- Purpose: joins two track-driving rings and a chain wheel and lets them turn on a fixed 12 mm axle.
- Datum: inboard face of the inner ring, along the axle.
- Rings: 5 mm thick, bore 27, at 0 to 5 and 69 to 74 mm. Chain wheel: bore 27, at 60.6 to 69, against the outer ring. All have four M3 holes on a 35 mm circle.
- Bearings: two sealed 12 × 24 × 6, at 1 to 7 and 67 to 73. A spacer of 15.5 mm diameter lies between their inner rings.
- The track's guide teeth pass 33 mm from the axis.
- The fixed chain case closes round the hub at 56 to 57.5 mm, with a hole of 41.8 mm.
- Peak torque 14 N m comes in at the chain wheel; half leaves by each ring. Chain pull is up to 576 N, track pull 262 N.
- 500 rpm, mud and water, -20 to +50 °C.
- Two a vehicle, 300 a year.

Everything here is round and must run true to the bearings, so the hub is turned from 6061 bar, from both ends, and anodised.

The middle is 41 mm across. That leaves 1.5 mm of metal outside the M3 threads on their 35 mm circle and stays well inside the guide teeth. The chain case is closer: its hole clears the hub by 0.4 mm all round, so the middle can't grow without it. The ends step down to 26.95 mm and centre the rings and the chain wheel, so the screws only clamp and drive. The inner ring takes 7 N m: on four screws at 17.5 mm radius that is 100 N each. The threads are 8 mm deep.

Each bearing seat is 23.99 mm, a light press fit, and 7 mm deep, so the bearing sits 1 mm inside the end. The shoulders are 60 mm apart. Between them the bore is 21 mm: it clears the spacer and still backs the outer rings.

At the ends only 1.5 mm of wall is left between seat and pilot. Rings and chain wheel surround it there, and the inner ring's share of the torque goes through the thick middle.

CAD program (build123d, mm):

```python
"""Sprocket hub."""

from math import cos, dist, radians, sin
from build123d import *

THREAD_PITCH = {2: 0.4, 2.5: 0.45, 3: 0.5, 4: 0.7, 5: 0.8, 6: 1}
CORE = {2: 1.6, 2.5: 2.05, 3: 2.5, 4: 3.3, 5: 4.2, 6: 5}
DOWN = (Align.CENTER, Align.CENTER, Align.MAX)
TRACK_X = 233                        # middle of each track
RING_T = 5
RING_GAP = 64
HUB_D, HUB_PILOT, HUB_BOLTS = 41, 27, 35
BIG_BEARING = (12, 24, 6, 15.8)
TURNED_SEAT = BIG_BEARING[1] - 0.01
CHAIN_X = 258
TOOTH_W = 2.8


def swung(point, angle, about=(0, 0)):
    """A point, turned by an angle in degrees about a centre."""
    c, s = cos(radians(angle)), sin(radians(angle))
    return about[0] + point[0] * c - point[1] * s, about[1] + point[0] * s + point[1] * c


def circle_of(diameter, count, start=0, about=(0, 0)):
    return [swung((diameter / 2, 0), start + 360 * k / count, about) for k in range(count)]


RING_X = (TRACK_X - RING_GAP / 2 - RING_T, TRACK_X + RING_GAP / 2)


def outline(points, radius=0, plane=Plane.XY):
    """A polygon with rounded corners; a point's third number is a radius of its own."""
    with BuildSketch(plane) as sketch:
        radii = {tuple(p[:2]): p[2] if len(p) > 2 else radius for p in points}
        points = list(radii)
        clockwise = sum((b[0] - a[0]) * (b[1] + a[1]) for a, b in zip(points, points[1:] + points[:1])) > 0
        Polygon(*(points[::-1] if clockwise else points), align=None)
        for r in sorted(set(radii.values()) - {0}):
            fillet([v for v in sketch.vertices() if any(radii[p] == r and dist(p, (v.X, v.Y)) < 0.01 for p in points)], r)
    return sketch.sketch


def stepped(outside, inside=(), start=0, edge=0.4):
    """Half section of a turned piece. outside, inside: (diameter, where it ends along z). Projecting edges are chamfered."""
    def run(steps):
        ends = [start, *(z for _, z in steps)]
        return [(d / 2, z) for (d, _), a, b in zip(steps, ends, ends[1:]) for z in (a, b)]
    loop = run(outside) + run(inside or [(0, outside[-1][1])])[::-1]
    points = []
    for a, b, c in zip(loop[-1:] + loop, loop, loop[1:] + loop[:1]):
        if edge and b[0] and (b[0] - a[0]) * (c[1] - b[1]) > (b[1] - a[1]) * (c[0] - b[0]) and min(dist(a, b), dist(b, c)) > 2.2 * edge:
            points += [tuple(p + (q - p) * edge / dist(b, end) for p, q in zip(b, end)) for end in (a, c)]
        else:
            points.append(b)
    return outline(points, plane=Plane.XZ)


def drilled(diameter, depth):
    """A hole down from each current location."""
    Cylinder(diameter / 2, depth, align=DOWN, mode=Mode.SUBTRACT)


def tapped(size, depth):
    """A blind thread, drilled three pitches deeper."""
    drilled(size, depth)
    drilled(CORE[size], depth + 3 * THREAD_PITCH[size])


def facing(origin, way):
    """A location on a face that looks along way."""
    return Location(Plane(origin, z_dir=way))


def on_top(points, z):
    return [Pos(x, y, z) for x, y in points]


def underneath(points, z):
    return [facing((x, y, z), (0, 0, -1)) for x, y in points]


HUB_L, HUB_BODY = RING_GAP + 2 * RING_T, CHAIN_X - TOOTH_W / 2 - RING_X[0]

seat, width = TURNED_SEAT, BIG_BEARING[2]
with BuildPart() as hub:
    revolve(stepped([(HUB_PILOT - 0.05, RING_T), (HUB_D, HUB_BODY), (HUB_PILOT - 0.05, HUB_L)],
                    [(seat, width + 1), (21, HUB_L - width - 1), (seat, HUB_L)], edge=0.3))
    with Locations(*underneath(circle_of(HUB_BOLTS, 4), RING_T), *on_top(circle_of(HUB_BOLTS, 4), HUB_BODY)):
        tapped(3, 8)

result = hub.part
```
